Datum: ground below the rear axle; x aft, z up, mm.
- Main body of a 1.2 kg radio-controlled tracked chassis, used on damp grass; 100,000 a year.
- Front axle beam, underneath at z 33: 6.1 holes at x -252.5 and -217, y 0; 2.6 tapping screws at (-218, ±13), (-240, ±10). One wheel pushes up 200 N at y 107.
- Rear drive unit: swings 10° on a 4 mm pin at x -52, z 39; ears' outer faces y ±35.8. At rest it leans on a face raked 19° aft from x -66, z 20.
- Two shocks: 4 mm pivots at x -14, z 97; eyes' outer faces y ±50; 160 N each.
- Battery 101 x 57 x 15, from below, centred near x -126; its door's 20 mm latch turns at x -192.3.
- Circuit board 96 x 64, underside z 46.5, centred at x -123; screws at (-166, -28), (-145, 28), (-103, ±28).
- Deck screws: (-187, ±24) at z 66.3; (-63, ±36) at z 84.6.
- Belts start at y ±86.

One moulding in ABS can hold all these interfaces in place with no setting, and 100,000 a year carries the tool. The core forms the inside from above. The hinge and shock holes all run across the vehicle, so two slides draw them.

The tray is open on top and 200 N at y 107 twists it with 21 N m. Zigzag ribs therefore cross the floor beside the battery bay, and two ribs 12 mm high and 2 thick run from wall to wall through the beam's screw bosses. Two 6 mm pegs take the beam's shear, so the screws only clamp.

General walls are 2 mm. The shock towers are 3.4 mm thick at the top and 3.2 at the pivot: 160 N on a 4 mm pivot gives 12.5 MPa of bearing pressure. The hinge fins are 3.8 mm at the top and 2.9 at the pin. The battery bay is a box rising from the floor, and its roof keeps the pack apart from the board. The ribs part the floor into closed pockets. Six holes between the zigzag ribs and the side walls would drain only three on each side, and those against the bay and ahead of it would hold the water that gets in. So each pocket of the low floor has its own 3.5 mm hole, nine on each side. Water behind the bay runs into it through the windows for the door's tongues, and out past the door.

In the nose the front beam lies against the floor. Both pegs are therefore hollow right through, 3.5 mm wide, and drain two pockets through the beam's 6.1 holes; the rib at x -218 covers half of the rear one. The nose's other eight pockets have 3.5 mm holes that must go on through the beam: its designer is asked for 4 mm holes at (-250, ±10), (-243, 0), (-229.5, 0), (-222, ±7) and (-222, ±17). At (-243, 0) the bumper closes the beam from below, and its designer is asked for a 4 mm hole there too.

The part in build123d (millimetres):

```python
"""Tub."""

import functools
import math
from build123d import *

def tan(angle):
    return math.tan(math.radians(angle))


def bearing(start, end):
    return math.degrees(math.atan2(end[1] - start[1], end[0] - start[0]))


WALL = 2
DRAFT = 1
FINE_DRAFT = 0.6  # ribs, fins and long cores
LEAD_IN, SEAT_GRIP = 0.4, 2.9
BOSS_D = 6
PILOT_D = 2.05
PILOT_DEPTH, DEEP_PILOT = 7, 9
PIVOT_HOLE = 4.2  # runs on a 4 mm pin or shoulder
SIDES = (-1, 1)  # left, right
WHEELBASE = 252
TRACK_Y = 107
FLOOR_Z, TOP_Z = 20, 106.5
TUB_PLAN = [(-268, 14, 20), (-236, 20, 27), (-208, 27, 34), (-180, 36, 42), (-150, 41, 48), (-120, 43.5, 53), (-90, 45, 55), (-30, 46, 54.5)]
CHINE_R = 3
NOSE_X, NOSE_FLOOR_Z, STEP_X, STEP_RUN = -260, 33, -204, 3
STERN_X, STERN_RAKE = -66, 19
RIM_X, RIM_Z, RIM_SLOPE = -63, 90, 8.4  # a point of the rim, and its rise toward the stern
NOSE_RIM = [(-268, 45), (-232, 50)]
BROW_X = -208
TOWER_ROOT_X, TOWER_TIP = -46, (-8, 106)
TOWER_UNDERSIDE = [(-9.5, 93), (-49, 74), (-62, 86)]
TOWER_Y, TOWER_T = 50.2, 3.4
HINGE = (-52, 39)
FIN_Y, FIN_T, FIN_X, FIN_FOOT_Z = 36, 3.8, -46, 33
BAY_X, BAY_HALF_W, BAY_Z = (-179.5, -70.5), 29.5, 37.5  # for eight AA cells
BAY_RIB_Y, BAY_RIB, BAY_RIB_LEAD_IN, BAY_LEAD_IN = 23, 4.5, 1.5, 0.8  # the ribs leave 104 for two of the longest cells, IEC 61951
TONGUE_Y = 12
TONGUE_W = 10
LEAD_CHANNEL_X, LEAD_CHANNEL_W, LEAD_CHANNEL_Z = -132, 7.5, 26  # under the floor
BEAM_SCREWS = [(-218, side * 13) for side in SIDES]
BUMPER_SCREWS = [(-240, side * 10) for side in SIDES]
NOSE_RIB_H, NOSE_RIB_T = 12, 2  # ribs from wall to wall through those bosses
TIP_BRACE_H = 9  # ahead of them, where the deck is lowest
NOSE_BRACE_Y = 16  # the outer braces leave the first rib here, clear of the wall
BEAM_PEGS, BEAM_PEG_D, BEAM_PEG_H = [(-252.5, 0), (-217, 0)], 6, 1.9  # set the beam square and take its shear
DRAINS, DRAIN_D = [(x, side * y) for x, y in ((-196, 22), (-186, 17), (-166, 34), (-151, 35.5), (-141, 34.5), (-122, 37), (-106, 36), (-89, 38), (-76, 36)) for side in SIDES], 3.5  # one in each pocket of the low floor
NOSE_DRAINS = [(-243, 0), (-229.5, 0), *[(x, side * y) for x, y in ((-250, 10), (-222, 7), (-222, 17)) for side in SIDES]]  # they go on through the beam; the hollow pegs drain the other two pockets
POST_D, POST_CORE_D, POST_HEAD = 7, 3.8, 9


def rim_z(x):
    return RIM_Z + (x - RIM_X) * tan(RIM_SLOPE)


def stern_x(z):
    return STERN_X + (z - FLOOR_Z) * tan(STERN_RAKE)


RIM = [*NOSE_RIM, (BROW_X, rim_z(BROW_X)), (TOWER_ROOT_X, rim_z(TOWER_ROOT_X)), TOWER_TIP]
DECK_SCREWS = [(x, side * y) for x, y in ((-187, 24), (-63, 36)) for side in SIDES]
DECK_SEAT_DROP = 3.4
BRACE_T = 1.9  # at the floor
BRACES = [  # zigzag ribs, each with its mirror image, stiffen the open tub against twisting: top, corners
    (NOSE_FLOOR_Z + TIP_BRACE_H, [(NOSE_X + 1, 15), BUMPER_SCREWS[0]]),
    (NOSE_FLOOR_Z + NOSE_RIB_H, [BUMPER_SCREWS[0], (BEAM_SCREWS[0][0], 0)]),
    (NOSE_FLOOR_Z + NOSE_RIB_H, [(BUMPER_SCREWS[0][0], -NOSE_BRACE_Y), BEAM_SCREWS[0]]),
    (54, [BEAM_SCREWS[0], DECK_SCREWS[1], (BAY_X[0], 39)]),
    (BAY_Z + WALL, [(BAY_X[0], BAY_HALF_W), (-166, 39.5), (-152, BAY_HALF_W), (-138, 43), (-122, BAY_HALF_W), (-106, 46), (-89, BAY_HALF_W), (-72, 47)]),
]
DOOR_GAP = 0.4
DOOR_PLAY = 0.2
LATCH_X, LATCH_Z, LATCH_TURN = -192.3, 26, 90  # it lies sunk in the floor, under a roof at this height
LATCH_D = 20
LATCH_FLAT = 5
LATCH_PLAY = 0.2
PIP_R, PIP_ANGLE, PIP_D, PIP_H = 8.6, 135, 2.4, 0.85  # it clicks into a dimple, shut and open; about 9 N at the grip turns it out
DOOR_TAB_X = LATCH_X + LATCH_FLAT + 0.9
DOOR_TAB_T = 2.4
DOOR_TAB_Z = LATCH_Z - LATCH_PLAY  # it lies on the latch
SHOCK_TOP = (-14, 97)
BOARD_X = -123
BOARD_Z = 46.5
BOARD_SCREWS = [(-43, -28), (-22, 28), (20, -28), (20, 28)]


def peg(d, root, tip, draft=DRAFT, mode=Mode.ADD):
    """A round boss or core along z, d across at its root and drafted toward its tip."""
    ends = (d / 2, d / 2 - abs(tip - root) * tan(draft))
    with Locations((0, 0, (root + tip) / 2)):
        if draft:
            Cone(*(ends if tip > root else ends[::-1]), abs(tip - root), mode=mode)
        else:
            Cylinder(d / 2, abs(tip - root), mode=mode)


def bore(d, mouth, floor, lead_in=LEAD_IN):
    """A straight hole along z with a lead-in at its mouth."""
    peg(d, mouth, floor, 0, Mode.SUBTRACT)
    peg(d + 2 * lead_in, mouth, mouth + math.copysign(lead_in, floor - mouth), 45, Mode.SUBTRACT)


def seat(d, mouth, floor):
    """A hole that is straight where it grips, next to its floor, and drafted from there to its mouth."""
    grip = floor + math.copysign(SEAT_GRIP, mouth - floor)
    peg(d, grip, mouth, -DRAFT, Mode.SUBTRACT)
    bore(d, mouth, floor)


def drafted(outline, root, tip, draft):
    """A plan drawn out from the height root to the height tip, narrowing by the draft."""
    with BuildPart() as prism:
        extrude(outline, abs(tip - root), taper=draft)
        if tip < root:
            mirror(about=Plane.XY, mode=Mode.REPLACE)
    return Pos(0, 0, root) * prism.part


def pad(xs, ys, root, tip, radius=0, draft=DRAFT):
    """A block between two x and two y at its root, drafted toward its tip along z."""
    with BuildSketch() as outline:
        with Locations((sum(xs) / 2, sum(ys) / 2)):
            Rectangle(abs(xs[1] - xs[0]), abs(ys[1] - ys[0]))
        if radius:
            fillet(outline.vertices(), radius)
    return drafted(outline.sketch, root, tip, draft)


def span(middle, width):
    return middle - width / 2, middle + width / 2


def across(points, radius=0, inset=0, width=200):
    """A side view, x and z, drawn out across the vehicle."""
    with BuildPart() as prism:
        with BuildSketch(Plane.XZ) as view:
            Polygon(*points, align=None)
            if radius:
                fillet(view.vertices(), radius)
            if inset:
                offset(amount=-inset, kind=Kind.INTERSECTION)
        extrude(amount=width / 2, both=True)
    return prism.part


def fin(outline, y, thickness, top):
    """A plate along the vehicle, its inner face at y; it thins downward from the height top."""
    lean = (top - FLOOR_Z) * tan(FINE_DRAFT)
    with BuildPart() as plate:
        with BuildSketch(Plane.YZ):
            Polygon((y + lean, FLOOR_Z), (y + thickness - lean, FLOOR_Z), (y + thickness, top), (y, top), align=None)
        extrude(amount=WHEELBASE, both=True)
        add(outline, mode=Mode.INTERSECT)
        mirror(about=Plane.XZ)
    return plate.part


@functools.cache
def hull(inset=0):
    """The tub's closed form up to the height of the towers; with an inset, the room in it."""
    top = TOP_Z + 2 * CHINE_R + WALL
    nose_top = NOSE_X - (top - NOSE_FLOOR_Z) * tan(3)
    with BuildPart() as form:
        for column, z in ((1, FLOOR_Z - WALL), (2, TOP_Z)):
            with BuildSketch(Plane.XY.offset(z)):
                with BuildLine():
                    left, right = [Edge.make_spline([(row[0], side * (row[column] - inset)) for row in TUB_PLAN], parameters=[row[0] for row in TUB_PLAN]) for side in SIDES]
                    add([left, right])
                    Line(right @ 0, left @ 0)
                    Line(right @ 1, left @ 1)
                make_face()
        loft(ruled=True)
        keel = [(nose_top, top), (NOSE_X, NOSE_FLOOR_Z), (STEP_X - STEP_RUN, NOSE_FLOOR_Z), (STEP_X, FLOOR_Z), (STERN_X, FLOOR_Z), (stern_x(top), top)]
        add(across(keel, CHINE_R + 0.5, inset), mode=Mode.INTERSECT)
        flanks = form.faces().filter_by(GeomType.BSPLINE)
        fillet([edge for edge in flanks.edges() if edge.center().Z < TOP_Z - 0.1], CHINE_R - inset)
    return form.part


def above_rim():
    return across([*RIM, (TOWER_TIP[0], 2 * TOP_Z), (RIM[0][0], 2 * TOP_Z)])


def bay(wall=0):
    """The battery bay and the channel for its leads; with a wall, their outside."""
    with BuildPart() as room:
        add(pad((BAY_X[0] - wall, BAY_X[1] + wall), span(0, 2 * (BAY_HALF_W + wall)), FLOOR_Z, BAY_Z + wall, 2 + wall))
        add(pad(span(LEAD_CHANNEL_X, LEAD_CHANNEL_W + 2 * wall), (-TOWER_Y, 0), FLOOR_Z, LEAD_CHANNEL_Z + wall, draft=3))
    return room.part


def latch_recess(wall=0):
    """The recess that the latch turns in, and the deeper pocket that stops the door's tab; with a wall, their outside."""
    r, stop, top = LATCH_D / 2 + DOOR_GAP + wall, LATCH_FLAT + 0.15 + wall, DOOR_TAB_Z + DOOR_TAB_T + DOOR_PLAY + wall
    with BuildSketch() as plan:
        with Locations((LATCH_X, 0)):
            Circle(r)
            with Locations((0, -stop)):
                Rectangle(BAY_X[0] + 1 - LATCH_X, r + stop, align=Align.MIN)
            with Locations((stop, -stop)):
                RectangleRounded(r, r, 1, align=(Align.MIN, Align.MAX), mode=Mode.SUBTRACT)  # the latch's flat meets this corner, shut and open
    with BuildPart() as recess:
        add(drafted(plan.sketch, FLOOR_Z, top, DRAFT))
        add(pad((LATCH_X - 2 * r, DOOR_TAB_X - 0.6 - wall), span(0, 4 * r), top, LATCH_Z + wall), mode=Mode.SUBTRACT)
    return recess.part


def bay_rib(y):
    """A rib on the bay's rear wall. Its foot stops the door, and its chamfer leads the pack in."""
    with BuildPart() as rib:
        add(pad((BAY_X[1] - BAY_RIB, BAY_X[1] + 1), span(y, 1.6), BAY_Z, FLOOR_Z + WALL + DOOR_PLAY, draft=FINE_DRAFT))
        chamfer(rib.edges().group_by(Axis.Z)[0].sort_by(Axis.X)[0], BAY_RIB_LEAD_IN)
    return rib.part


def tongue_windows():
    """Openings in the bay's rear wall, over the floor that the door's tongues lie on."""
    with BuildPart() as windows:
        for side in SIDES:
            add(pad((BAY_X[1] - 3, BAY_X[1] + WALL + 0.5), span(side * TONGUE_Y, TONGUE_W + 2), BAY_Z + WALL + 1, FLOOR_Z + WALL))
    return windows.part


def deck_seat_z(x):
    return rim_z(x) - DECK_SEAT_DROP


def post_core(x, y, grow=0):
    """The hollow in a deck post, open from below."""
    with BuildPart() as core:
        with Locations((x, y)):
            peg(POST_CORE_D + grow, deck_seat_z(x) - WALL - POST_HEAD + grow / 2, FLOOR_Z, -FINE_DRAFT)
    return core.part


@functools.cache
def make_tub():
    with BuildPart() as room:
        add(hull(WALL))
        add([bay(WALL), latch_recess(WALL)], mode=Mode.SUBTRACT)
        for x, y in DECK_SCREWS:
            with Locations((x, y)):
                peg(POST_D, deck_seat_z(x) - WALL, FLOOR_Z, -FINE_DRAFT, Mode.SUBTRACT)
        with Locations(*[(BOARD_X + x, y) for x, y in BOARD_SCREWS]):
            peg(BOSS_D, BAY_Z + WALL, BOARD_Z, mode=Mode.SUBTRACT)
        with Locations(*BEAM_SCREWS, *BUMPER_SCREWS):
            peg(BOSS_D, NOSE_FLOOR_Z, NOSE_FLOOR_Z + DEEP_PILOT + WALL, mode=Mode.SUBTRACT)
        for x, _ in (BEAM_SCREWS[0], BUMPER_SCREWS[0]):
            add(pad(span(x, NOSE_RIB_T), span(0, 2 * TOWER_Y), NOSE_FLOOR_Z, NOSE_FLOOR_Z + NOSE_RIB_H, draft=FINE_DRAFT), mode=Mode.SUBTRACT)
        for top, corners in BRACES:
            for start, end in zip(corners, corners[1:]):
                brace = Pos(start) * Rot(Z=bearing(start, end)) * pad((0, math.dist(start, end)), span(0, BRACE_T), FLOOR_Z, top, draft=FINE_DRAFT)
                add([brace, brace.mirror(Plane.XZ)], mode=Mode.SUBTRACT)
        with Locations((LATCH_X, 0)):
            peg(BOSS_D, LATCH_Z, LATCH_Z + PILOT_DEPTH + WALL, mode=Mode.SUBTRACT)
    with BuildPart() as tower:
        with BuildSketch(Plane.XZ) as outline:
            Polygon((TOWER_UNDERSIDE[-1][0], TOWER_TIP[1]), *TOWER_UNDERSIDE[::-1], TOWER_TIP, align=None)
            fillet(outline.vertices().sort_by(Axis.X)[-2:], 4)
        extrude(amount=TRACK_Y, both=True)
    fin_top = FLOOR_Z + (FIN_X - STERN_X) / tan(STERN_RAKE) + 4
    hinge_fin = [(stern_x(FLOOR_Z + 8) - 1, FLOOR_Z + 8), (FIN_X - 0.6, FIN_FOOT_Z), (FIN_X, fin_top), (stern_x(fin_top) - 3, fin_top)]
    with BuildPart() as tub:
        add(hull())
        add(fin(tower.part, TOWER_Y, TOWER_T, TOP_Z))
        add(fin(across(hinge_fin, 0.8), FIN_Y, FIN_T, fin_top))
        add(room.part, mode=Mode.SUBTRACT)
        add(above_rim(), mode=Mode.SUBTRACT)
        add([bay(), latch_recess()], mode=Mode.SUBTRACT)
        mouth = span(sum(BAY_X) / 2, BAY_X[1] - BAY_X[0] + 2 * BAY_LEAD_IN), span(0, 2 * (BAY_HALF_W + BAY_LEAD_IN))
        add(pad(*mouth, FLOOR_Z, FLOOR_Z + 1.5 * BAY_LEAD_IN, 2 + BAY_LEAD_IN, 45), mode=Mode.SUBTRACT)
        add([bay_rib(side * BAY_RIB_Y) for side in SIDES])
        add(tongue_windows(), mode=Mode.SUBTRACT)
        for x, y in DECK_SCREWS:
            add(post_core(x, y), mode=Mode.SUBTRACT)
            with Locations((x, y)):
                bore(PILOT_D, deck_seat_z(x) - WALL, deck_seat_z(x) - WALL - PILOT_DEPTH)
        with Locations(*[(BOARD_X + x, y) for x, y in BOARD_SCREWS]):
            bore(PILOT_D, BOARD_Z, BOARD_Z - PILOT_DEPTH)
        with Locations(*BEAM_SCREWS, *BUMPER_SCREWS):
            seat(PILOT_D, NOSE_FLOOR_Z, NOSE_FLOOR_Z + DEEP_PILOT)
        with Locations(*BEAM_PEGS):
            peg(BEAM_PEG_D, NOSE_FLOOR_Z, NOSE_FLOOR_Z - BEAM_PEG_H)
            peg(DRAIN_D, NOSE_FLOOR_Z - BEAM_PEG_H, NOSE_FLOOR_Z + WALL, 0, Mode.SUBTRACT)
        with Locations((LATCH_X, 0)):
            bore(PILOT_D, LATCH_Z, LATCH_Z + PILOT_DEPTH, 0.2)
            with PolarLocations(PIP_R, 2, PIP_ANGLE, 2 * LATCH_TURN):
                peg(PIP_D - LATCH_PLAY, LATCH_Z, LATCH_Z + PIP_H - LATCH_PLAY / 2, 45, Mode.SUBTRACT)
        with Locations(*DRAINS):
            peg(DRAIN_D, FLOOR_Z, FLOOR_Z + WALL, 0, Mode.SUBTRACT)
        with Locations(*NOSE_DRAINS):
            peg(DRAIN_D, NOSE_FLOOR_Z, NOSE_FLOOR_Z + WALL, 0, Mode.SUBTRACT)
        add(tub_cross_holes(), mode=Mode.SUBTRACT)
    return tub.part


def tub_cross_holes(reach=TRACK_Y):
    """The holes for the hinge pin and the shocks' upper pivots."""
    with BuildPart() as holes:
        with Locations(Plane.XZ):
            for place, y in ((HINGE, FIN_Y - 1), (SHOCK_TOP, TOWER_Y - 1)):
                with Locations(place):
                    for side in SIDES:
                        peg(PIVOT_HOLE, side * y, side * reach, 0)
    return holes.part


result = make_tub()
```
